Each of two tubular steel posts guiding an instrument's head needs a foot that fixes it to the deck. One design serves both sides. Heights are from the deck's underside, up positive.

- The post starts at 0 and is bored 33 mm over its lowest 42 mm. It tilts with up to 35 N m while the head is lifted.
- Four M6 screws come down through the deck on a 34 mm radius.
- A sliding column's end, 50 mm across, lands at height 0 and sets the working position.
- Right side: a lift screw with a 10 mm journal pushes down with up to 900 N. Its thrust bearing, 24 x 9 mm, stands at 34. A 22 x 6 mm radial bearing sits at -4 to 2, with a circlip below it.
- Left side: a 4.4 mm cable passes up the middle, and a gas spring stands at 40 on a 31.5 mm disc, with 62 N.
- A pulley turns 7.6 mm below the deck.
- 400 are needed each year.

One turned part can hold the post and both bearings on a common axis, so I make it from 7075-T6 bar. The strong alloy gives the short M6 threads in the flange a reserve.

The flange is 84 mm across and 7 mm thick, which leaves 0.6 mm over the pulley. Its flat top is also the column's stop. A 40 mm long spigot, 0.05 mm over the post's bore, is pressed in. At its root 35 N m gives about 12 MPa.

The thrust bearing lies in a 24.5 mm recess, 6 mm deep. Under 900 N its shoulder carries about 4 MPa. The lower seat is 9 mm deep, so the 6 mm bearing leaves 3 mm for the circlip. Between them a 17 mm bore clears the journal on one side and passes the cable on the other.

The model, in build123d:

```python
"""Post foot. Seats a 6900 bearing below and a 51100 thrust bearing on top; on the left the loom passes through it, and the gas spring stands on it. Z = 0 is the flange's underside, 7 mm below the deck's underside."""

import math
from build123d import *

CUT = Mode.SUBTRACT
TIGHT = 0.01  # an M7 seat for the bearing's outer ring
FINE_FIT = 0.05


def circle(radius, angles, centre=(0, 0)):
    return [(centre[0] + radius * math.cos(math.radians(a)), centre[1] + radius * math.sin(math.radians(a))) for a in angles]


POST_SEAT = 33
LIFT_BEARING_D = 22
LIFT_SEAT_L = 9
FLANGE_D, FLANGE_T, SPIGOT_L, FLANGE_SCREWS = 84, 7, 40, circle(34, (45, 135, 225, 315))
FLANGE_WAY, THRUST_SEAT, THRUST_DEPTH = 17, 24.5, 6


def half_section(*corners):
    """Half of a round piece, to be revolved about Z. A corner is (diameter, z), with a chamfer as third value, or a radius if that is negative."""
    with BuildSketch(Plane.XZ) as section:
        Polygon(*[(c[0] / 2, c[1]) for c in corners], align=None)
        for d, z, edge in (c for c in corners if len(c) == 3):
            corner = section.vertices().sort_by_distance((d / 2, z, 0))[0]
            chamfer(corner, edge) if edge > 0 else fillet(corner, -edge)
    return section.sketch


def rounds(d, places, plane=Plane.XY):
    with BuildSketch(plane) as sketch:
        with Locations(*places):
            Circle(d / 2)
    return sketch.sketch


top, seat, race = FLANGE_T + SPIGOT_L, POST_SEAT + FINE_FIT, LIFT_BEARING_D - TIGHT
with BuildPart() as foot:
    revolve(half_section((race, 0, 0.5), (FLANGE_D, 0, 0.5), (FLANGE_D, FLANGE_T, 0.5), (seat, FLANGE_T), (seat, top, 1), (THRUST_SEAT, top, 0.5), (THRUST_SEAT, top - THRUST_DEPTH),
                         (FLANGE_WAY, top - THRUST_DEPTH), (FLANGE_WAY, LIFT_SEAT_L), (race, LIFT_SEAT_L)), Axis.Z)
    extrude(rounds(6, FLANGE_SCREWS), FLANGE_T, mode=CUT)

result = foot.part
```
